At the nose of a toy robot a cross-piece carries the caster. Please design that cross-piece; we need 20,000 a year.

Take the caster's centre line as zero and measure across the robot. The caster's mount has a flat top with three pegs at -10, 0 and 10 mm. Each is 8.1 mm at its root, 8.3 mm over a sprung bead and 5 mm long. Two base rods lie above, and their undersides are 5 mm above the mount's top. A peg of the same size points down from each, at -30 and 30 mm, with an 8.7 mm collar that stands 0.4 mm below the rod.

If the robot is set down on its nose, its whole weight of 7.2 N comes through the caster. Children take the joint apart by hand, and reuse the piece elsewhere on a 10 mm hole grid.

The gap sets the thickness at 5 mm, and the outer pegs are 60 mm apart. With 5 mm beyond each of them the rod is 70 x 10 mm. I fill the row with seven 8.1 mm holes at 10 mm pitch. Five take pegs, and the two at 20 mm are spare.

The worst case is 7.2 N in the middle of a 60 mm span: 7.2 x 60 / 4 = 108 N mm. At the middle hole only two thin walls remain, with a section modulus of about 7 mm³ after the chamfers. That gives 15 MPa, which ABS carries well.

It is injection moulded and parted at half height, with the holes cored from both faces. Each mouth has a 0.4 mm chamfer, which guides the peg and makes room for its collar. Small pockets between the holes, 1.8 mm deep in each face, leave a 1.4 mm web and even out the walls.

CAD program (build123d, mm):

```python
"""Flat rod."""

import math
from build123d import *

PITCH = 10                      # hole pitch, and the width of the rod
HALF = PITCH / 2
HOLE = 8.1                      # peg and bearing hole at its mouth
SKIN = 1                        # side wall of a rod
DRAFT = 0.6
BITE, NIB = 0.2, 0.25           # interference of a bead or of crush ribs, twice a moulding's tolerance; radius of such a rib
SOCKET_DEEP = 9.6
LEAD = 0.4                      # lead-in chamfer
AXLE, RIB = 7.8, 2.2            # cross axle over its ribs, and one rib; only a square rod has cross bores for it, and this one has none
CORE_BASE, CORE_TIP, CORE_DEEP = 3.2, 1.8, 3    # three-cornered core-outs between holes
CROSS_PLAY, CROSS_TIGHT = 0.05, 0.04    # a cross socket clears its axle, and is tight only in a short neck, so that a child can push it on
CROSS_GRIP = 0.5
CROSS_RAMP = 0.4
STAND = (Align.CENTER, Align.CENTER, Align.MIN)
CUT = Mode.SUBTRACT


def stations(count):
    """The places of a row of holes about its middle."""
    return [(k - (count - 1) / 2) * PITCH for k in range(count)]


def posts(points, way, d, high, mode=Mode.ADD, draft=DRAFT):
    """Drafted bosses (or cored holes) that narrow from d at the points."""
    with Locations(*[Plane(p, z_dir=way) for p in points]):
        Cone(d / 2, d / 2 - high * math.tan(math.radians(draft)), high, align=STAND, mode=mode)


def sockets(points, way, deep=SOCKET_DEEP, d=HOLE):
    """Drafted peg holes with a chamfered mouth."""
    with BuildPart() as hole:
        with BuildSketch(Plane.XZ):
            Polygon((0, 0), (d / 2 + LEAD, 0), (d / 2, LEAD), (d / 2 - deep * math.tan(math.radians(DRAFT)), deep), (0, deep), align=None)
        revolve(axis=Axis.Z)
    with Locations(*[Plane(p, z_dir=way) for p in points]):
        add(hole.part, mode=CUT)


def peg_holes(points, thick=PITCH, d=HOLE):
    """Through holes along z, cored from both faces and narrowest in the middle."""
    for way in (1, -1):
        sockets([(x, y, way * thick / 2) for x, y in points], (0, 0, -way), thick / 2, d)


def cross(more):
    """The section of a socket, so much more than the cross axle."""
    with BuildSketch() as section:
        Rectangle(AXLE + 1, RIB + more)
        Rectangle(RIB + more, AXLE + 1)
        Circle((AXLE + more) / 2, mode=Mode.INTERSECT)
    return section.sketch


def cross_neck(plane, start, end):
    """The neck of a socket between these depths, where the mould's two cores meet or its one core ends: it is tight across the arms' tips, and has a crush rib on each."""
    foot, wide, tight = NIB - BITE / 2 - CROSS_PLAY, (AXLE + CROSS_PLAY) / 2, (AXLE - CROSS_TIGHT) / 2
    with BuildPart() as rib:
        with BuildSketch(Plane.XZ):
            Polygon((0, start - CROSS_RAMP), (foot, start - CROSS_RAMP), (NIB, start), (NIB, end), (foot, end + CROSS_RAMP), (0, end + CROSS_RAMP), align=None)
        revolve(axis=Axis.Z)
    with BuildPart() as neck:
        with BuildSketch(Plane.XZ):
            Polygon((wide + CROSS_PLAY, start - CROSS_RAMP), (tight, start), (tight, end), (wide + CROSS_PLAY, end + CROSS_RAMP), align=None)
        revolve(axis=Axis.Z)
        with PolarLocations((AXLE - BITE) / 2 + NIB, 4):
            add(rib.part)
    with Locations(plane):
        add(neck.part)


def sunk_cross(x, y, thick, mouth, turn=0):
    """A cross bore along z, sunk in a round mouth on each side."""
    for way in (1, -1):
        posts([(x, y, way * thick / 2)], (0, 0, -way), HOLE + 0.2, mouth, CUT, 4)
    extrude(Location((x, y, -thick / 2), turn) * cross(CROSS_PLAY), thick, mode=CUT)
    cross_neck(Location((x, y), turn), -CROSS_GRIP / 2, CROSS_GRIP / 2)


def core_outs(gaps, thick):
    """A pair of three-cornered pockets in both faces at each gap (x, y, direction of the row)."""
    with BuildSketch() as corners:
        for x, y, angle in gaps:
            with Locations(Location((x, y), angle), Location((x, y), angle + 180)):
                Polygon((0, CORE_TIP), (CORE_BASE / 2, HALF - SKIN), (-CORE_BASE / 2, HALF - SKIN), align=None)
    deep = min(CORE_DEEP, thick / 2 - 0.7)
    with BuildPart() as pockets:
        extrude(Pos(0, 0, -thick / 2) * corners.sketch, deep, taper=2)
    add([pockets.part, pockets.part.mirror(Plane.XY)], mode=CUT)


count = 7
thick = HALF
square = False

row = [(x, 0) for x in stations(count)]
with BuildPart() as part:
    with BuildSketch():
        Rectangle(count * PITCH, PITCH) if square else SlotOverall(count * PITCH, PITCH)
    extrude(amount=thick / 2, both=True, taper=DRAFT)
    peg_holes(row[1:-1] if square else row, thick)
    for x, y in (row[0], row[-1]) if square else ():
        sunk_cross(x, y, thick, 2.5)
    core_outs([(x, 0, 0) for x in stations(count - 1)], thick)

result = part.part
```
